A fixed ring holds the depth dial of a bench tool grinder to its housing. The dial turns in it and is read against it.

- Datum: the housing's flat end face, an iron wall 9 mm thick that can be tapped. Toward the operator the face ends 30.5 mm from the dial's axis.
- Feed sleeve: its body, 24.96 mm across, slides out to 5 mm beyond the datum. From there an M24x1 thread runs on into the dial nut.
- Dial nut: a steel journal, 31.96 mm across, from 6.5 to 16 mm outside. It has a groove 4.2 mm wide and 2 mm deep, centred at 11 mm. Its hub, 36.96 mm across, bears on the ring at 16 mm.
- Graduated drum: 56 mm across, turns from 16.3 mm outward.
- The nut presses inward with up to 200 N and must not pull out.
- The mark is read from 45 degrees above level, on the operator's side.
- Yearly need: 1,000.

The ring is the dial's bearing, thrust face and reading mark. It is turned from free-cutting steel; bearing and thrust face come from one chucking, so the nut's hub runs square. It is finished in satin chrome.

It is 16 mm thick, the distance from housing to hub. A 32 mm bearing is sunk 10 mm from the front. Behind it a 25.5 mm hole lets the sleeve pass without touching.

The hub bears between 33 and 36.2 mm across, on 174 mm². At 200 N that is 1.1 N/mm².

Three M4 screws on a 45 mm circle hold the ring. Their counterbores begin 18.75 mm from the axis, just outside the hub's 18.48 mm, so the thrust face stays whole. At 6 mm deep they sink the heads 2 mm.

A radial M4 hole, 11 mm from the housing, takes the screw that rides in the nut's groove and keeps it in. It lies midway between two fixing screws. The outside matches the drum's 56 mm and carries one line at 45 degrees.

CAD program (build123d, mm):

```python
"""Feed marking ring.

Built about the dial's axis, z. The housing's end face is at z = 176 and the ring's front at z = 192; +y is up, +x toward the operator.
"""

from math import copysign, cos, radians, sin
from build123d import *

CLEAR = {2: 2.4, 3: 3.4, 4: 4.5, 5: 5.5, 6: 6.6, 8: 9}
COUNTERBORE = {4: 7.5, 6: 11}
LEAD_IN = 0.5
TICK_CUTTER = 1
TICK_DEPTH = 0.2
TICK_L = 4.5
END_X = 176
BAR_D = 25
FEED_DIAL_D = 56
FEED_DIAL_X = (192, 209, 231)
FEED_JOURNAL_D = 32
FEED_JOURNAL_X = 182
FEED_RING_HOLES = 45
FEED_GROOVE_X = 187
Y = Vector(0, 1, 0)
Z = Vector(0, 0, 1)
STANDING = (Align.CENTER, Align.CENTER, Align.MIN)


def polar(radius, angle, about=(0, 0)):
    return (about[0] + radius * cos(radians(angle)), about[1] + radius * sin(radians(angle)))


def turned(*profile, mode=Mode.ADD):
    """Revolves the outline (radius, z) about z."""
    with BuildSketch(Plane.XZ) as section:
        Polygon(*profile, align=None)
    revolve(section.sketch, Axis.Z, mode=mode)


def ring(outside, bore, z0, z1, edge=0.4):
    """A ring or plug with its outer edges broken."""
    r = outside / 2
    turned((bore / 2, z0), (r - edge, z0), (r, z0 + edge), (r, z1 - edge), (r - edge, z1), (bore / 2, z1))


def bore(d, mouth, end, lead=LEAD_IN):
    """A hole along z, with a lead-in at its mouth."""
    turned((0, mouth), (d / 2 + lead, mouth), (d / 2, mouth + copysign(lead, end - mouth)), (d / 2, end), (0, end), mode=Mode.SUBTRACT)


def bore_through(d, z0, z1, lead=LEAD_IN):
    r = d / 2
    turned((0, z0), (r + lead, z0), (r, z0 + lead), (r, z1 - lead), (r + lead, z1), (0, z1), mode=Mode.SUBTRACT)


def boss(d, at, along, length, mode=Mode.ADD):
    with Locations(Plane(at, z_dir=along)):
        Cylinder(d / 2, length, align=STANDING, mode=mode)


def drill(d, at, along, depth):
    boss(d, at, along, depth, Mode.SUBTRACT)


def ticks(d, z, way, count, step=None, first=90, long_every=5):
    """Graduations engraved along a rim of diameter d, from its edge at z."""
    radius = (d + TICK_CUTTER) / 2 - TICK_DEPTH
    with Locations(*[(*polar(radius, first + k * (step or 360 / count)), z - way * 1.5 * bool(k % long_every)) for k in range(count)]):
        Cylinder(TICK_CUTTER / 2, 2 * TICK_L, mode=Mode.SUBTRACT)


face = FEED_DIAL_X[0]
with BuildPart() as mark:
    ring(FEED_DIAL_D, 0, END_X, face)
    bore(FEED_JOURNAL_D, face, FEED_JOURNAL_X)
    bore_through(BAR_D + 0.5, END_X, FEED_JOURNAL_X)
    for angle in (90, 210, 330):
        drill(CLEAR[4], (*polar(FEED_RING_HOLES / 2, angle), face), -Z, face - END_X)
        drill(COUNTERBORE[4], (*polar(FEED_RING_HOLES / 2, angle), face), -Z, 6)
    drill(4, (0, 0, FEED_GROOVE_X), -Y, FEED_DIAL_D)
    ticks(FEED_DIAL_D, face, -1, 1, first=45)

result = mark.part
```
